- Yearly need: 20,000, one in each plug-on busbar connector.
- Job: press a 5 mm copper bar against a solid copper finger with 105 to 150 N, and open by itself when the bar is pushed in.
- Datum, mm: the case block's rear face (x, forward), the bar's mid-plane (y), mid-height (z).
- The finger touches the bar at x 50.5, y 2.5, on two lands, z −2 to 3 and z 8 to 13; the bar's edge stops at x 44.
- Seat on the finger: flat, 15 high, from x 3.3, y 7.4 to x 19.7, y 5.6. Two 3 mm rivets at x 7.8 and 15.2, z 5.5. A stiff plate clamps the whole seat.
- The way forward is a window at x 27 to 29, z −2.6 to 13.6, reaching y −10.3. Beyond it the case is open to y −12.8.
- On entry the bar may stand 1 off centre, and finger and spring, which float together, 1.2 off the other way. Measured with the finger as placed above, the bar's face then lies at y −4.7; the spring must catch it out to y −5. Finger and spring then settle on the bar.
- Dry air up to 50 °C; the spring need not carry current.

The leaf starts on the finger's side of the bar and must press from the other. Its foot therefore lies on the finger, then the strip turns 66° across the jaw, curves back and rises at 20° to a crown opposite the finger's two lands.

I use hard stainless 301 strip, 1.52 mm thick. Unplugged, the gap is 2.3 mm, so the bar opens it by 2.7 mm. At an estimated 46 N/mm that gives 124 N. The root sees 124 × 30.9 / (15 × 1.52² / 6) = 663 MPa, well inside a 1,300 MPa strip.

The foot is 15 mm wide, where bending is greatest. The arm narrows to 12.5 mm as the moment falls. Past the crown a 45° flare, 6.5 mm long, puts the free tip about 5.4 mm from the middle, enough to catch the bar.

A progressive die forms it with the bends across the grain. Inside radii are 6.1 mm, four thicknesses, so the hard strip does not crack.

The model, in build123d:

```python
"""Leaf spring."""

from math import cos, radians, tan
from build123d import *

nose_w = 30
wall = 2.4
play = 0.3  # behind the finger's heel
lug_top = -2
finger_h = 15
finger_cant = 6
crown_x = 50.5
crown_r = 16
leaf_t, leaf_w, leaf_r = 1.52, 12.5, 6.1
arm_angle, flare_angle, flare_l = 20, 45, 6.5  # catches a bar 1 off centre at either end of the float
foot_w, foot_inset, rise_angle, taper_l = finger_h, 0.6, 66, 6
rivet_hole_d = 3.1
rivet_edge, rivet_pitch = 4.5, 7.5
bar_t = 5
jaw_z = lug_top + finger_h / 2
foot_l = 2 * rivet_edge + rivet_pitch
finger_plane = Plane(Pos(crown_x, bar_t / 2 + crown_r) * Rot(Z=-finger_cant) * Pos(0, -crown_r))
heel = (wall + play - finger_plane.origin.X) / cos(radians(finger_cant))
foot_start = heel + foot_inset
rivet_places = [foot_start + rivet_edge + i * rivet_pitch for i in range(2)]


def on_finger(along, out, z=0):
    return finger_plane.from_local_coords((along, out, z))


def heading(angle):
    return Vector(1, 0).rotate(Axis.Z, angle)


def leaf_path():
    """The leaf's middle line as it sits on the bar: foot, rise, arm and flare."""
    mid_r = leaf_r + leaf_t / 2
    centre = Vector(crown_x, -bar_t / 2 - leaf_t - leaf_r)
    setback = mid_r * tan(radians(arm_angle + flare_angle) / 2)
    crown = centre + heading(90 + arm_angle) * mid_r + heading(arm_angle) * setback
    ankle = on_finger(foot_start + foot_l + mid_r * tan(radians(rise_angle / 2)), -leaf_t / 2)
    knee = Axis(ankle, heading(-finger_cant - rise_angle)).intersect(Axis(crown, heading(arm_angle)))
    tip = crown + heading(-flare_angle) * (setback + flare_l)
    with BuildLine() as path:
        FilletPolyline(on_finger(foot_start, -leaf_t / 2), ankle, knee, crown, tip, radius=mid_r)
    return path.wire()


path = leaf_path()
arm = Plane(path.order_edges()[4] @ 0 + (0, 0, jaw_z), heading(arm_angle), heading(arm_angle - 90))
with BuildPart() as leaf:
    with BuildSketch(Plane.XY.offset(jaw_z)):
        trace(path, line_width=leaf_t)
    extrude(amount=foot_w / 2, both=True)
    with BuildSketch(arm):  # the arm narrows to leaf_w over taper_l
        Polygon((0, foot_w / 2), (taper_l, leaf_w / 2), (path.length, leaf_w / 2), (path.length, foot_w / 2), align=None)
        mirror(about=Plane.XZ)
    extrude(amount=nose_w, both=True, mode=Mode.SUBTRACT)
    with Locations([Plane(on_finger(x, 0, jaw_z), z_dir=finger_plane.y_dir) for x in rivet_places]):
        Hole(rivet_hole_d / 2, leaf_t)

result = leaf.part
```
